- Flap for both sides of a letterbox plate; 200,000 a year.
- Datum: the hinge axis, at mid-length. The flap reaches 65 mm down and swings 180 degrees.
- Frame: flat face 5.8 mm behind the axis, up to 2 mm above it; door 8.8 mm behind. Hinge lugs start at ±143.3 mm and may move 0.77 mm inwards.
- Pins: 6.1 mm across, reaching 11.8 mm in from each end. Behind each lies a 5.4 mm coil, whose 0.9 mm wire leg points down, 2.25 mm behind the axis, and pushes backwards with up to 74 N mm.
- Ribs and a rubber lip meet the back 1 mm in front of the axis.
- End caps: plugs 12 mm long, between 5 and 62.5 mm below the axis; 3.7 mm snap buttons face back, 6 mm from each end, 20 and 43 mm down.
- Gold that does not flake outdoors; at most 180 g; 80 N at the middle.

The section is the same from end to end, so I extrude it in aluminium 6063-T6 and saw it to 285 mm. Polishing and gold anodising leave no coating to flake.

The top is a 5 mm radius about the hinge axis, which keeps 0.8 mm from the frame. The gap is least with the flap swung right up, when its face clears the frame's top edge by 0.5 mm. Inside it a 6.4 mm channel takes pins and coils. The channel is open below, and the spring's leg bears on its rear lip to drive the flap shut.

The front is a 250 mm arc standing 7 mm before the axis, so it clears the door by 1.8 mm when swung up. The back is flat, 1 mm before the axis, so ribs and rubber lip land on one plane.

Solid, this shape would weigh about 280 g. One closed hollow with 1.2 mm walls brings it to about 148 g and takes the caps' plugs. Four 4 mm holes, drilled through the back wall only, catch the snap buttons out of sight.

The model, in CadQuery:

```python
"""Flap. Origin: middle of the hinge axis."""

from math import sqrt
import cadquery as cq

HEIGHT = 70
FLAP_L = 285
KNUCKLE_R, NOSE_R = 5, 2.5  # top and bottom edge
FACE_R, CROWN = 250, 7  # the face is an arc that stands CROWN in front of the hinge axis
FLAP_WALL, TIP_R, FLAP_BACK = 1.2, 0.4, 1  # the flat back lies FLAP_BACK in front of the hinge axis
VOID_TOP, VOID_BOTTOM, VOID_R = 5, 62.5, 0.7  # the flap's hollow, below the hinge axis
BORE_D = 6.4  # hinge channel, open below
SNAP_HOLE_D, SNAP_X, SNAP_DROPS = 4, 6, (20, 43)
WIRE_D = 0.9
COIL_R = 2.25
FLAP_DROP = HEIGHT - KNUCKLE_R
FACE_CENTRE = cq.Vector(FACE_R - CROWN, -sqrt((FACE_R - KNUCKLE_R) ** 2 - (FACE_R - CROWN) ** 2))
VOID_BACK = FLAP_BACK + FLAP_WALL
SNAP_HOLES = [(side * (FLAP_L / 2 - SNAP_X), -drop) for side in (-1, 1) for drop in SNAP_DROPS]


def behind_face(wall, drop):
    """The point that lies wall behind the flap's face, drop below the hinge axis."""
    return (FACE_CENTRE.x - sqrt((FACE_R - wall) ** 2 - (drop + FACE_CENTRE.y) ** 2), -drop)


def void():
    """The hollow between the flap's face and its back."""
    return (
        cq.Workplane("YZ")
        .moveTo(-VOID_BACK, -VOID_TOP)
        .lineTo(*behind_face(FLAP_WALL, VOID_TOP))
        .threePointArc((FLAP_WALL - CROWN, FACE_CENTRE.y), behind_face(FLAP_WALL, VOID_BOTTOM))
        .lineTo(-VOID_BACK, -VOID_BOTTOM)
        .close()
        .extrude(FLAP_L / 2, both=True)
        .edges("|X")
        .fillet(VOID_R)
    )


def flap_section():
    """The extrusion. Its back is flat down to the nose, for the post to slide off and the seal to lie on."""
    tangent = (-FACE_CENTRE.x * KNUCKLE_R / FACE_CENTRE.Length, -FACE_CENTRE.y * KNUCKLE_R / FACE_CENTRE.Length)
    curl = COIL_R + WIRE_D / 2  # back of the hinge channel; the spring's leg bears on its edge
    bore_r = BORE_D / 2
    return (
        cq.Workplane("YZ")
        .moveTo(curl, -sqrt(KNUCKLE_R**2 - curl**2))
        .threePointArc((0, KNUCKLE_R), tangent)
        .threePointArc((-CROWN, FACE_CENTRE.y), behind_face(0, FLAP_DROP))
        .lineTo(-FLAP_BACK, -FLAP_DROP)
        .lineTo(-FLAP_BACK, -sqrt(bore_r**2 - FLAP_BACK**2))
        .threePointArc((0, bore_r), (curl, -sqrt(bore_r**2 - curl**2)))
        .close()
    )


flap = (
    flap_section()
    .extrude(FLAP_L / 2, both=True)
    .edges("|X").edges("<Z").edges("<Y")
    .fillet(NOSE_R)
    .edges("|X").edges("<Z").edges(">Y")
    .fillet(FLAP_WALL)
    .edges("|X")
    .edges(cq.selectors.BoxSelector((-1, -KNUCKLE_R, -KNUCKLE_R), (1, KNUCKLE_R, -TIP_R)))
    .fillet(TIP_R)
    .cut(void())
)
snap_holes = (
    cq.Workplane("XZ", origin=(0, -FLAP_BACK, 0))
    .pushPoints(SNAP_HOLES)
    .circle(SNAP_HOLE_D / 2)
    .extrude(FLAP_WALL)
)

result = flap.cut(snap_holes)
```
